Design the arm that carries one motor of a quadcopter. One pattern must serve all four corners, so that pilots carry a single spare.

Datum: the inner M3 screw, x outward along the arm, +y toward the other arm on the same side. Two more M3 screws pass at (12, 5) and (20, -6.5). Plates above and below clamp the root as far as x = 24.6. The four inner screws form a 30.5 mm square; front arms point 57 degrees, rear arms 50 degrees, off the fore-and-aft line, and the roots meet in the middle.

The motor sits on top at x = 132.5, with four M3 threads on a 19 mm circle. Its 7 mm end screw stands 2 mm below its foot, and its bell is 33 mm across. Motor and propeller bring about 75 g to the tip. Three 2.2 mm leads run side by side along the top.

Thrust is 25 N upward. Crashes bring side knocks and tip-first landings. Yearly need: 12,000.

Stiffness governs, so the arm is 6 mm carbon-fibre laminate, fibres lengthwise, routed. It tapers from about 15 mm wide at x = 28 to 10.2 mm at x = 106.5. At the wide end 25 N x 104.5 mm gives 29 MPa, and the tip lifts about 0.8 mm at 60 GPa.

Both faces are alike, with 0.5 mm chamfers, so turning the arm over makes the opposite hand. The root has one flat for the arm on its own side and two, 7 degrees apart, for its twin across the centre line: one suits the front sweep, the other the rear. With 0.1 mm of play, a side knock goes into the neighbour and spares the screws.

An 8.5 mm hole clears the motor's end screw. The pad leaves nearly 3 mm of laminate outside the motor holes. The pointed tip reaches 9 mm past the bell, so it meets the ground before the bell does; a triangular window lightens it.

The part in CadQuery (millimetres):

```python
"""Arm."""

import math
import cadquery as cq

ARM_T = 6
M3_CLEAR = 3.2
STACK_PITCH = 30.5
ARM_L, FRONT_SWEEP, REAR_SWEEP = 132.5, 57, 50
ARM_POST_HOLE, ARM_NUT_HOLE = (20, -6.5), (12, 5)
ROOT_GAP, ROOT_SIDES, ROOT_BENDS = 0.1, (18, 13.3), (1, 2, 6, 1.5)  # each root butts against both its neighbours
ARM_EDGE, ARM_RELIEF = 0.5, 8.5
SHANK = ((28, 7.4), (106.5, 5.1))  # station and half width
PAD_HALF, PAD_CORNER, TIP_REACH, TIP_R = 11.6, 5, 25.5, 4
TIP_WINDOW = (13, 23, 4.8)  # from and to, beyond the motor's axis, and half width
MOTOR_PCD = 19


def polar(r, angle):
    return r * math.cos(math.radians(angle)), r * math.sin(math.radians(angle))


MOTOR_HOLES = [polar(MOTOR_PCD / 2, 45 + 90 * k) for k in range(4)]


def contour(bends):
    """A closed outline of arcs (x, y, r) and the tangents between them, anticlockwise; r < 0 is a hollow bend."""
    ends = []
    for (x0, y0, r0), (x1, y1, r1) in zip(bends, bends[1:] + bends[:1]):
        way = math.atan2(y1 - y0, x1 - x0) - math.asin((r1 - r0) / math.hypot(x1 - x0, y1 - y0))
        out_x, out_y = math.sin(way), -math.cos(way)
        ends.append(((x0 + out_x * r0, y0 + out_y * r0), (x1 + out_x * r1, y1 + out_y * r1)))
    outline = cq.Workplane("XY").moveTo(*ends[0][0])
    for (_, b), (c, _) in zip(ends, ends[1:] + ends[:1]):
        outline = outline.lineTo(*b).tangentArcPoint(c, relative=False)
    return outline.close()


def root_bends():
    """The corners of an arm's root. One flat meets the other arm of its side; the next two meet its twin across the centre line, in front and behind."""
    waist = STACK_PITCH / 2 * math.cos(math.radians(FRONT_SWEEP - REAR_SWEEP) / 2) - ROOT_GAP / 2
    flats = [(90, ROOT_SIDES[0]), (180 - (FRONT_SWEEP + REAR_SWEEP) / 2, waist),  # the way that each faces, and how far it is from the stack screw
             *[(270 - sweep, (STACK_PITCH - ROOT_GAP) / 2) for sweep in (FRONT_SWEEP, REAR_SWEEP)], (270, ROOT_SIDES[1])]
    bends = []
    for (a, first), (b, second), r in zip(flats, flats[1:], ROOT_BENDS):
        turn = math.radians(b - a)
        u, v = first - r, (second - r - (first - r) * math.cos(turn)) / math.sin(turn)
        c, s = polar(1, a)
        bends.append((u * c - v * s, u * s + v * c, r))
    return bends


(near, wide), (far, slim), (first, last, half) = *SHANK, TIP_WINDOW
pad = [(ARM_L - 5.5, PAD_HALF - PAD_CORNER, PAD_CORNER), (ARM_L + 0.5, PAD_HALF + 11.4, -12), (ARM_L + 6.5, PAD_HALF - PAD_CORNER, PAD_CORNER)]
neck = [(far, slim + 25, -25), *pad]

tip_window = (
    cq.Workplane("XY")
    .polyline([(ARM_L + first, -half), (ARM_L + last, 0), (ARM_L + first, half)])
    .close()
    .extrude(ARM_T / 2, both=True)
    .edges("|Z")
    .fillet(2)
)

arm = (
    contour([*root_bends(), (*ARM_POST_HOLE, 4.4), (near + 3, -wide - 12, -12), *[(x, -y, r) for x, y, r in neck],
             (ARM_L + TIP_REACH - TIP_R, 0, TIP_R), *neck[::-1], (near - 5, wide + 30, -30)])
    .extrude(ARM_T / 2, both=True)
    .faces("|Z")
    .edges()
    .chamfer(ARM_EDGE)
    .cut(tip_window)
    .faces(">Z")
    .workplane(origin=(0, 0, 0))
    .pushPoints([(ARM_L, 0)])
    .hole(ARM_RELIEF)  # room for the motor's end screw
    .pushPoints([(0, 0), ARM_POST_HOLE, ARM_NUT_HOLE, *[(ARM_L + x, y) for x, y in MOTOR_HOLES]])
    .hole(M3_CLEAR)
)

result = arm
```
